Empty SC ports on a splice box must be kept free of dust until a patch cord is plugged in. Design the closure; a technician removes it with two fingers and may put it back many times.

Datum is the port's mouth, z = 0, on the port's axis. The port measures 7.5 x 9.1 at the mouth and narrows by 0.5° a side. A key slot, 2.2 wide at the mouth, 2.1 at its inner end and 8.1 deep, runs from one long side right through the wall, whose outer face is about 4.65 from the axis. Latch hooks begin 6.3 mm inside, at the short sides and 5.6 apart, and must not be touched. The next port, also closed, is 12.7 mm away along the 9.1 direction.

No load beyond the fingers. Dry rooms. Volume is 96,000 a year.

A soft TPE moulding grips without a latch and does not scratch the port. The shank goes 4 mm deep, which leaves 2.3 mm to the hooks.

A plain shank would have to match the port closely. Instead, four narrow ribs, 1.2 wide, stand 0.2 proud on the short sides. They are 9.4 across at the mouth, so each is squeezed 0.15 mm there, and they taper toward the tip for easy entry.

A 2.0 mm wide key on one side fills the slot, which would otherwise let dust in through the wall, to within about 0.12 mm at each side and 0.1 mm at its tip. It is 8 mm long, because the slot is 8.1 deep: a key that ended with the shank, at 4 mm, would leave an opening 4.1 long and 2.1 wide behind its tip. Beyond the shank it keeps outside the hollow, from 2.7 to 4.65 off the axis, and passes between the hooks with 1.8 mm to spare on each side.

The head is 9.3 x 12.5 and 2 thick. Neighbouring caps then stand 0.2 mm apart, and the head covers the port's rim. Fingers pinch its 2 mm thick sides.

The shank is hollow, with walls of about 1 mm, so that it yields and cools evenly. The mould parts under the head, and its core forms the shank.

The model, in CadQuery:

```python
"""Dust cap. z = 0 lies on the adapter's mouth; four ribs on the hollow shank are squeezed in the port."""

import cadquery as cq

PORT_W = 7.4
PORT_H = 9
KEY_W = 2.1
CAP_W, CAP_H, CAP_T, CAP_SHANK, CAP_WALL = 9.3, 12.5, 2, 4, 1
CAP_KEY_L = 8  # the port's key slot is 8.1 deep
CAP_KEY_X = PORT_W / 2 - CAP_WALL  # the key begins outside the hollow
CAP_RIB_PITCH, CAP_RIB_W, CAP_RIB_H = 4, 1.2, 0.2
DRAFT = 0.5

cap = (
    cq.Workplane("XY")
    .box(CAP_W, CAP_H, CAP_T, centered=(True, True, False))
    .edges("|Z")
    .fillet(0.5)
)
shank = cq.Workplane("XY").rect(PORT_W, PORT_H).extrude(-CAP_SHANK, taper=DRAFT)
key = (
    cq.Workplane("XY")
    .center((CAP_KEY_X + CAP_W / 2) / 2, 0)
    .rect(CAP_W / 2 - CAP_KEY_X, KEY_W - 0.1)
    .extrude(-CAP_KEY_L, taper=DRAFT)
)
ribs = (
    cq.Workplane("XY")
    .pushPoints([(-CAP_RIB_PITCH / 2, 0), (CAP_RIB_PITCH / 2, 0)])
    .rect(CAP_RIB_W, PORT_H + 2 * CAP_RIB_H)
    .extrude(-CAP_SHANK, taper=4 * DRAFT)
)
cavity = (
    cq.Workplane("XY")
    .workplane(offset=-CAP_SHANK)
    .placeSketch(
        cq.Sketch()
        .rect(PORT_W - 2 * CAP_WALL, PORT_H - 2 * CAP_WALL)
        .vertices()
        .fillet(0.5)
    )
    .extrude(CAP_SHANK + CAP_T - CAP_WALL, taper=2 * DRAFT)
)

result = cap.union(shank).union(key).union(ribs).cut(cavity)
```
